The exhaust of a spin developer opens upward inside the bowl, under the spinning plate. It needs a roof, so that it draws mist and not falling liquid.

Datum: the spindle axis at the bowl's floor, with x pointing midway between two posts. The posts stand at x 26, y ±48 mm; their tops are at z 27 and have M4 threads for button screws with heads 2.2 mm high. The exhaust's mouth, 25.4 mm outside, is at x 45.7, y −14.8, z 20. The drain, 19 mm across at x −14.8, y −45.7, must stay open from above. At this height the bowl's radius is about 140 mm, and liquid must be able to run down its wall.

A splash collar, 60 mm across, sits on the spindle and is pulled off upward. The chuck's underside turns at z 32.8.

The roof is taken out and washed daily, in developer and water. Make 150 a year.

Only 5.8 mm lie between the posts and the chuck, and the screw heads take 2.2 mm of that. A flat sheet of 1.21 mm leaves 2.4 mm over the heads; a fold upward would use up this clearance. Flat sheet is also quick to wipe. It is 304 because of the developer, laser-cut and passivated.

The roof measures 87 × 190 mm and lies on one side of the spindle, from x 4 to x 91. It reaches 33 mm beyond the exhaust's outer edge, while the drain on the other side stays open. Its outer corners keep about 10 mm from the bowl's wall, where liquid runs down.

A round notch of 34 mm radius lets the splash collar come up past it with 4 mm to spare. The notch can't be much larger, because the exhaust's edge begins 35.3 mm from the axis and is covered by only 1.3 mm there.

Two 4.5 mm holes take the screws.

Sharp edges, and sharp corners where the notch meets the inner edge, could cut the hands or gloves that wash the roof daily. So these two corners are rounded to 2 mm, and after laser-cutting all edges are deburred and broken by about 0.2 mm, before the sheet is passivated.

The part in build123d (millimetres):

```python
"""Baffle. Roofs the exhaust's mouth, so that it draws mist and no liquid.
Its underside lies on z = 0 here, which is z 27 from the bowl's floor."""

from build123d import *

SHEET = 1.21  # 18 gauge stainless
CLEAR = {2.5: 2.9, 3: 3.4, 4: 4.5, 5: 5.5, 6: 6.6, 8: 8.4}
BAFFLE_W = 190
BAFFLE_OUT = 91
BAFFLE_IN = 4
BAFFLE_NOTCH = 34
BAFFLE_ROUND = 2  # where the notch meets the inner edge
BAFFLE_POSTS = [(26, -48), (26, 48)]
CUT = Mode.SUBTRACT

with BuildPart() as baffle:
    with BuildSketch() as plan:
        with Locations(((BAFFLE_OUT + BAFFLE_IN) / 2, 0)):
            RectangleRounded(BAFFLE_OUT - BAFFLE_IN, BAFFLE_W, 4)
        Circle(BAFFLE_NOTCH, mode=CUT)
        fillet(plan.vertices().group_by(Axis.X)[0].sort_by_distance((0, 0, 0))[:2], BAFFLE_ROUND)
        with Locations(*BAFFLE_POSTS):
            Circle(CLEAR[4] / 2, mode=CUT)
    extrude(amount=SHEET)  # all edges are deburred and broken by about 0.2, which isn't drawn

result = baffle.part
```
